On top of a running robot, a 64 mm lidar of 255 g needs a seat that lets it look 15 degrees below level. The seat stands on a flat plate, whose two side walls rise 2 mm above it and reach 103 mm from the lidar's axis; screws come up through that plate on a 44 mm circle, at 45 degrees to X and Y, into four M3 threads in the lidar, whose cable leaves at the centre of its base. The lidar looks out from 23 mm above its base through a window that starts at 10 mm, four 11 mm posts stand round it at (±30, ±46) mm, and 30 seats are made a year for outdoor use.

Set straight on the plate, the lidar would see only atan(21 / 103) = 11.5 degrees down past the side walls. A pedestal 12 mm high raises that to 17.7.

Round it runs a 3 mm floor and a rim of 120 mm diameter. The rim is 18 mm high and ends 4 mm below the window. The view over it is atan(17 / 58) = 16 degrees down, so it still meets the need. Four notches, 11.6 mm wide and open to the outside, let the posts through.

A 24 mm hole passes the cable, and four 3.4 mm holes pass the screws, which clamp plate, seat and lidar together. The load is slight: 0.255 kg at 3 g is 8 N. Sintered PA12 is strong enough and gives pedestal, rim and notches in one piece without a tool.

The part in FreeCAD (millimetres):

```python
"""Lidar seat. X points forward and Z up the lidar's axis. Heights count from the robot's hip axes: the plate's top is at 666, the lidar's base at 678."""

import math
import FreeCAD as App
import Part
from FreeCAD import Vector

CLEARANCE = {2.5: 2.9, 3: 3.4, 4: 4.5, 5: 5.5, 6: 6.6}
NECK_TOP = 666
CAGE_POST = (30, 46)
CAGE_POST_D = 11
CAGE_RING = 60
CAGE_RING_TOP = 684
LIDAR_D = 64
LIDAR_LOW = 678
LIDAR_SCREWS = 44
UP = Vector(0, 0, 1)


def polar(radius, angle):
    return radius * math.cos(math.radians(angle)), radius * math.sin(math.radians(angle))


def around(count, diameter, z=0.0):
    """A bolt circle. It begins half a step from X."""
    return [Vector(*polar(diameter / 2, (180 + 360 * k) / count), z) for k in range(count)]


def slot(x, y, z, length, width, angle=0):
    r = width / 2
    a = length / 2 - r
    face = Part.Face(Part.Wire([
        Part.LineSegment(Vector(-a, -r, 0), Vector(a, -r, 0)).toShape(),
        Part.Arc(Vector(a, -r, 0), Vector(a + r, 0, 0), Vector(a, r, 0)).toShape(),
        Part.LineSegment(Vector(a, r, 0), Vector(-a, r, 0)).toShape(),
        Part.Arc(Vector(-a, r, 0), Vector(-a - r, 0, 0), Vector(-a, -r, 0)).toShape(),
    ]))
    face.Placement = App.Placement(Vector(x, y, z), App.Rotation(UP, angle))
    return face


def broken(profile):
    """A turned profile (diameter, z) as points (radius, 0, z); a third number chamfers that corner."""
    corners, points = [Vector(p[0] / 2, 0, p[1]) for p in profile], []
    for k, p in enumerate(profile):
        neighbours = (corners[k - 1], corners[(k + 1) % len(profile)])
        points += [corners[k] + (n - corners[k]).normalize() * p[2] for n in neighbours] if len(p) > 2 else [corners[k]]
    return points


def spun(profile, start=0):
    """Revolves a profile about Z, from a start angle."""
    points = broken(profile)
    face = Part.Face(Part.makePolygon(points + [points[0]]))
    face.rotate(Vector(0, 0, 0), UP, start)
    return face.revolve(Vector(0, 0, 0), UP, 360)


CAGE_POSTS = [(i * CAGE_POST[0], j * CAGE_POST[1]) for i in (-1, 1) for j in (-1, 1)]

# The seam starts at a cage post, where the slot removes it from the rim.
rim = 2 * CAGE_RING
seat = spun([
    (24, NECK_TOP),
    (rim, NECK_TOP),
    (rim - 4, CAGE_RING_TOP, 1.5),
    (rim - 12, CAGE_RING_TOP),
    (rim - 14, NECK_TOP + 3),
    (LIDAR_D + 2, NECK_TOP + 3),
    (LIDAR_D, LIDAR_LOW),
    (24, LIDAR_LOW),
], math.degrees(math.atan2(CAGE_POST[1], CAGE_POST[0])))

post_slots = [
    slot(x * 1.05, y * 1.05, NECK_TOP, CAGE_POST_D + 6, CAGE_POST_D + 0.6, math.degrees(math.atan2(y, x)))
    .extrude(UP * (CAGE_RING_TOP - NECK_TOP))
    for x, y in CAGE_POSTS
]
lidar_screws = [Part.makeCylinder(CLEARANCE[3] / 2, 20, p) for p in around(4, LIDAR_SCREWS, NECK_TOP)]

result = seat.cut(post_slots + lidar_screws)
Part.show(result)
```
